One end of our scissor lift's base must come off, so that the arms' wheels can be run into the side channels. This part joins that end to a side, at each of the two corners.

- The side is a channel 120 high with 8 mm walls, open toward the inside; 104 mm are free between its flanges.
- Its web has two 9 mm holes, one above the other, 52 mm apart about mid-height and 42 mm from the end piece. M8 x 16 screws come through them from outside.
- The end piece shows a flat web, square to the side.
- The wheels stop 150 mm short of the end piece.
- The wheels' load goes to the floor, and the joint keeps the frame square and closed. During service a chock between wheel and end piece holds up the empty deck, and pushes each corner outward with about 3 kN.

Only the outside can be reached with a key. We need 120 a year.

Two flat faces at a right angle call for a piece of rolled angle. I take 70 x 70 x 8 in S235, sawn 80 mm long, so it fits between the side's flanges with 12 mm free above and below.

It needs that room to lie flat on the side's web. A channel of this size is rounded inside, where web and flange meet, with a radius of 9 to 12 mm; at a length of 96 mm, with only 4 mm free, the angle's square corners would ride up on that and hold it 1.5 to 3 mm off. At 80 mm there are still 14 mm from the middle of each screw to the sawn end.

One leg is welded to the removable end; the beads along its sawn ends stop 12 mm short of the heel, so that they keep off the rounding too. The other lies against the inside of the side's web and has two M8 threads, 52 apart and 42 from the heel. The screws come from outside, where the key can reach, and no nut has to be held inside the channel. A 16 mm screw passes the 8 mm web and fills the 8 mm of thread, one diameter, which is enough here: the chock's push loads each screw with only 1.5 kN, across its axis.

That leg reaches 70 mm along the side, well short of the wheels.

The model, in build123d:

```python
"""Base cleat."""

from build123d import *

ANGLE_70 = (70, 70, 8)
CLEAT_L, CLEAT_SCREWS, CLEAT_OUT = 80, 52, 42  # the length keeps clear of the channel's inside radii


def angle_bar(section, length):
    w, h, wall = section
    with BuildPart() as bar:
        with BuildSketch(Plane.YZ):
            Rectangle(w, wall, align=Align.MIN)
            Rectangle(wall, h, align=Align.MIN)
        extrude(amount=length / 2, both=True)
    return bar.part


with BuildPart() as cleat:
    add(angle_bar(ANGLE_70, CLEAT_L))
    with Locations((0, CLEAT_OUT)), GridLocations(CLEAT_SCREWS, 1, 2, 1):
        Hole(4)

result = cleat.part
```
